Four of these hold a furnace's aluminium cooler 47 mm above the sheet-steel floor of an instrument, so 800 are needed a year. The cooler's base is 10 mm thick, runs at about 80 °C and has M5 threads right through, with an air groove above that must stay clear; the floor is 1.5 mm thick, with 4.5 mm holes for M4 x 8 screws and 0.5 mm spring washers from below. Together the four carry 2.2 kg and 30 N from a seal above. Little heat should reach the floor, and there is room for 18 mm across each axis.

The load is small, (22 + 30)/4 = 13 N a leg, so heat decides the material. In stainless 303 a hexagon of 9.5 mm passes 0.016 x 78.6 x 55/47 = 1.5 W with the floor at 25 °C. Aluminium would pass ten times as much, some 60 W through four legs.

The leg is hexagon bar, turned at one end and tapped at the other. The flats take a spanner, and the bar fits well inside the 18 mm.

At the top is an M5 stud 9 mm long, 1 mm short of the groove. A relief of 3.8 mm diameter and 2 mm length at its root lets the hexagon's end seat flat on the cooler.

At the bottom is an M4 thread 9.5 mm deep. The screw reaches 8 − 1.5 − 0.5 = 6 mm into it, so it clamps before it bottoms.

CAD program (FreeCAD, mm):

```python
"""Leg."""

import math

import FreeCAD as App
import Part
from FreeCAD import Vector

TAP_DRILL = {2: 1.6, 3: 2.5, 4: 3.3, 5: 4.2, 10: 9}
RELIEF_W = 2
THREAD_LEAD = 0.7
LEG_AF = 9.525
LEG_H = 47
LEG_STUD = 9
LEG_THREAD = 5
LEG_NECK = 3.8
SCREW_THREAD, SCREW_DRILL = 9.5, 11.5               # depths of the M4 hole's thread and drill


def tapped(d, thread, depth):
    """A blind tapped hole, up from z = 0, that ends in the drill's point."""
    drill = TAP_DRILL[d]
    return Part.makeCylinder(d / 2, thread).multiFuse([
        Part.makeCylinder(drill / 2, depth - thread, Vector(0, 0, thread)),
        Part.makeCone(drill / 2, 0, 0.3 * drill, Vector(0, 0, depth)),
    ])


radius = LEG_AF / 2 / math.cos(math.pi / 6)
corners = [
    Vector(radius * math.cos(i * math.pi / 3), radius * math.sin(i * math.pi / 3), 0)
    for i in range(6)
]
body = Part.Face(Part.makePolygon(corners + corners[:1])).extrude(Vector(0, 0, LEG_H))

neck = Part.makeCylinder(LEG_NECK / 2, RELIEF_W, Vector(0, 0, LEG_H))
stud = Part.makeCylinder(
    LEG_THREAD / 2, LEG_STUD - RELIEF_W - THREAD_LEAD, Vector(0, 0, LEG_H + RELIEF_W)
)
lead = Part.makeCone(
    LEG_THREAD / 2, LEG_THREAD / 2 - THREAD_LEAD, THREAD_LEAD,
    Vector(0, 0, LEG_H + LEG_STUD - THREAD_LEAD),
)

leg = body.multiFuse([neck, stud, lead])
leg = leg.cut(tapped(4, SCREW_THREAD, SCREW_DRILL)).removeSplitter()

result = leg
Part.show(result)
```
